The control bezel closes the top front of a bench-top chiller, 246 mm wide, and backs a stuck-on film of 240 × 70 mm centred at x 0, z 437.5. In mm from the bench under the middle of its front face (x right, y rearward, z up), it sits above a grille that ends at z 392.5 and ahead of a top cover at y 30.8, z 482, which it locates at x -103 and 70, z 467; it joins a bulkhead at y 32 at x -103 and 70, z 410 and 448, and holds a tube clip at (85, 443). A control board at y 10 is held at (-91, 409), (-91, 431), (11, 409) and (11, 457), with lamps at x -96 and -30, z 441.5 and 454.5, and keys under 11 mm square film domes at (-19.5, 447), (-3.5, 455), (-3.5, 440) and (-3.5, 421.5); panes on the film's back measure 57 × 24 at (-63, 448) and 9 × 20 at (98.5, 426.5); 1,500 a year.

All screws and nuts go on from behind, and the film hides the front. Eleven studs and standoffs are pressed into the face, all within the film's outline, so no screw head shows: four for the bulkhead, four for the board, two pins for the cover and one stud for the tube clip.

The bezel is 1.2 mm DC01 steel, laser cut, folded and powder coated. Top and cheeks reach back 30 mm and the lower edge 28 mm, which closes the space in front of the bulkhead and stiffens the face. The top of the face leans back in a bevel, which starts just above the film, so the film lies flat. Small reliefs at the corners keep the folds apart.

The window openings are 58 × 25 and 10 × 21 mm, 0.5 mm clear round each pane. The key openings are 12 mm square, so an 11 mm dome can flex without touching steel. The lamps shine through 4.5 mm holes.

CAD program (build123d, mm):

```python
"""Bezel."""

from build123d import *

X, Y, Z = Vector(1, 0, 0), Vector(0, 1, 0), Vector(0, 0, 1)
CUT = Mode.SUBTRACT
BOTH = (-1, 1)
W = 246
H = 482
T = 1.2
POST_HOLE = 7.1
FRONT = 30
BEZEL_Z, BEVEL_Z, BEVEL = 394.5, 473.5, 2.5
DISPLAY = (-63, 448)
DISPLAY_SIZE = (54, 21)
KEY = 11
KEYS = [(-19.5, 447), (-3.5, 455), (-3.5, 440), (-3.5, 421.5)]
LAMPS = [(DISPLAY[0] + s * 33, DISPLAY[1] + k * 6.5) for s in BOTH for k in BOTH]  # they shine through the film
LEVEL, LEVEL_SIZE = (98.5, 426.5), (6, 17)
CLIP_ARM = 9
SMALL_HOSE = 6
CONTROL_AT = (-40, 433)
CONTROL_HOLES = [(-51, -24), (-51, -2), (51, -24), (51, 24)]


def at(point, axis=Z, across=None):
    return Plane(Vector(point), x_dir=across, z_dir=axis).location


BEZEL_X = (-103, 70)
BEZEL_POSTS = [at((x, 0, z), Y) for x in BEZEL_X for z in (410, 448)]
COVER_PINS = [at((x, 0, 467), Y) for x in BEZEL_X]
CLIP_STUD = at((LEVEL[0] - SMALL_HOSE / 2 - 1.5 - CLIP_ARM, 0, 443), Y, X)
CONTROL_POSTS = [at((CONTROL_AT[0] + x, 0, CONTROL_AT[1] + z), Y) for x, z in CONTROL_HOLES]


def block(xs, ys, zs, mode=Mode.ADD):
    with Locations([tuple(sum(span) / 2 for span in (xs, ys, zs))]):
        Box(*(abs(b - a) for a, b in (xs, ys, zs)), mode=mode)


def outline(points, plane):
    with BuildSketch(plane) as sketch:
        Polygon(*points, align=None)
    return sketch.sketch


def holes(places, d):
    with Locations(*places):
        Cylinder(d / 2, 12, mode=CUT)


def tray(w, h, t=T, **flanges):
    """A sheet w x h outside, with flanges (height, length) folded up at the named sides."""
    r = 2 * t
    xs = (-w / 2 + r * ("left" in flanges), w / 2 - r * ("right" in flanges))
    ys = (-h / 2 + r * ("bottom" in flanges), h / 2 - r * ("top" in flanges))
    sides = {"right": (0, w, ys), "top": (90, h, xs), "left": (180, w, ys), "bottom": (270, h, xs)}
    with BuildPart() as sheet:
        block(xs, ys, (0, t))
        for side, (height, length) in flanges.items():
            angle, size, (a, b) = sides[side]
            plane = Plane.XZ.rotated((0, 0, angle))
            with BuildSketch(plane), Locations((size / 2 - r, r)):
                Circle(r)
                Circle(t, mode=CUT)
                Rectangle(r, r, align=(Align.MIN, Align.MAX), mode=Mode.INTERSECT)
            extrude(amount=min(length, b - a) / 2, both=True)
            with BuildSketch(plane), Locations((size / 2, r)):
                Rectangle(t, height - r, align=(Align.MAX, Align.MIN))
            extrude(amount=length / 2, both=True)
    return sheet.part


def strip(points, plane, width, t=T):
    """A folded strip: one face runs through the points, and the metal lies to their left."""
    points = [Vector(p) for p in points]
    ways = [(b - a).normalized() for a, b in zip(points, points[1:])]
    turns = list(zip(ways[:1] + ways, ways + ways[-1:]))
    back = [p + Z.cross(a + b) * (t / (1 + a.dot(b))) for p, (a, b) in zip(points, turns)]
    with BuildSketch(plane) as section:
        Polygon(*points, *reversed(back), align=None)
        for p, q, (a, b) in list(zip(points, back, turns))[1:-1]:
            for corner, r in zip((p, q) if a.cross(b).Z > 0 else (q, p), (2 * t, t)):
                fillet(section.vertices().sort_by_distance(corner)[0], r)
    extrude(section.sketch, width / 2, both=True)


r, edge = 2 * T, W / 2 - 2 * T
z0, z1 = BEZEL_Z + r + 0.6, BEVEL_Z - 1
with BuildPart() as bezel:
    strip([(FRONT, H), (BEVEL, H), (0, BEVEL_Z), (0, BEZEL_Z), (FRONT - 2, BEZEL_Z)], Plane.YZ, W - 3.6)
    for s in BOTH:
        block((s * edge, s * W), (0, T), (z0, z1), CUT)  # corner reliefs
    cheek = (FRONT, z1 - z0 - r)
    add(at((0, 0, (z0 + z1) / 2), Y, X) * tray(W, z1 - z0, left=cheek, right=cheek))
    for x in (-W / 2, W / 2 - T):
        extrude(outline([(r, BEZEL_Z), (FRONT, BEZEL_Z), (FRONT, H), (r + 1, H), (r, H - 2)], Plane.YZ.offset(x)), T, dir=X)
    with BuildSketch(Plane.XZ):
        for centre, (w, h) in ((DISPLAY, DISPLAY_SIZE), (LEVEL, LEVEL_SIZE)):
            with Locations(centre):
                Rectangle(w + 4, h + 4)
        with Locations(*LAMPS):
            Circle(2.25)
        with Locations(*KEYS):
            Rectangle(KEY + 1, KEY + 1)
    extrude(amount=-T, mode=CUT)
    holes(BEZEL_POSTS, POST_HOLE)
    holes(CONTROL_POSTS, 4.2)
    holes(COVER_PINS + [CLIP_STUD], 4)

result = bezel.part
```
